Behind the rear panel of a battery case sits a fuse at 240 V DC. A technician reaches it through a window 38 wide and 56 high; please close that window.

Take the window's centre on the panel's outer face as datum. The panel has tapped M3 holes 37 above and 37 below it. The fuse holder's face lies 5.3 behind the datum. Other fittings leave 30 free to each side and 50 above.

With the cover on, a 12 mm finger must reach nothing live. It comes off with a screwdriver, must be earthed when fixed, and lives indoors. There are 2,000 a year, and no drawing press.

Without a drawing press, a shallow box is folded. The cover is 1.21 mm galvanised steel, laser cut, bent and powder coated. Serrated screw heads cut through the coat and earth it.

Inside it measures 44.5 × 60, so it overlaps the window by about 3 at each side and 2 at top and bottom. It is 9 deep inside, which leaves 14.3 in front of the fuse holder. Outside it is 46.9 wide, well within the room.

Two tabs, above and below, lie on the panel and carry 3.4 holes at ±37. They end 4.5 beyond the hole centres.

The folded corners are not welded. Each stays open by about 3.2 mm, too narrow for a finger, though not for a thin wire. That is the price of a cover with no weld to grind.

The model, in OpenSCAD:

```openscad
// Fuse cover.

$fn = 96;

T = 1.21;
R = 1.2;
NOTCH = 3.5;
CLEAR_3 = 3.4;
FUSE_COVER_SIZE = [44.5, 60, 9];
FUSE_SCREWS = 37;
eps = 0.01;

// inside of the bends, then outside
BEND = [R, R + T];

function arc(centre, r, from, to) = [
    for (i = [0 : $fn / 4])
        let (a = from + (to - from) * i / ($fn / 4))
        centre + r * [cos(a), sin(a)]
];

// A rectangle that stands on y = 0, with its top corners rounded.
module arch(w, h, r) {
    hull() {
        translate([-w / 2, 0]) square([w, h - r]);
        for (s = [-1, 1])
            translate([s * (w / 2 - r), h - r]) circle(r);
    }
}

module hat_profile(h, depth, reach) {
    inner = h / 2;
    outer = h / 2 + T;
    top = [inner - R, depth - R];
    foot = [outer + R, T + R];
    half = concat(
        arc(top, BEND[0], 90, 0),
        arc(foot, BEND[1], 180, 270),
        [[reach, 0], [reach, T]],
        arc(foot, BEND[0], 270, 180),
        arc(top, BEND[1], 0, 90)
    );
    polygon(concat(
        half,
        [for (i = [len(half) - 1 : -1 : 0]) [-half[i].x, half[i].y]]
    ));
}

// A box, w by h inside, that stands on two tabs at z = 0.
module pocket(w, h, depth, reach) {
    rotate([90, 0, 90])
        linear_extrude(2 * (w / 2 + T - NOTCH), center = true)
            hat_profile(h, depth, reach);

    length = h + 2 * (T - NOTCH);
    rotate([90, 0, 0])
        linear_extrude(length, center = true)
            difference() {
                arch(w + 2 * T, depth + T, BEND[1]);
                translate([0, -eps]) arch(w, depth + eps, BEND[0]);
            }
}

module screw_holes() {
    for (s = [-1, 1])
        translate([0, s * FUSE_SCREWS, 0])
            cylinder(h = 4 * T, d = CLEAR_3, center = true);
}

module cover() {
    difference() {
        pocket(FUSE_COVER_SIZE.x, FUSE_COVER_SIZE.y, FUSE_COVER_SIZE.z,
               FUSE_SCREWS + 4.5);
        screw_holes();
    }
}

cover();
```
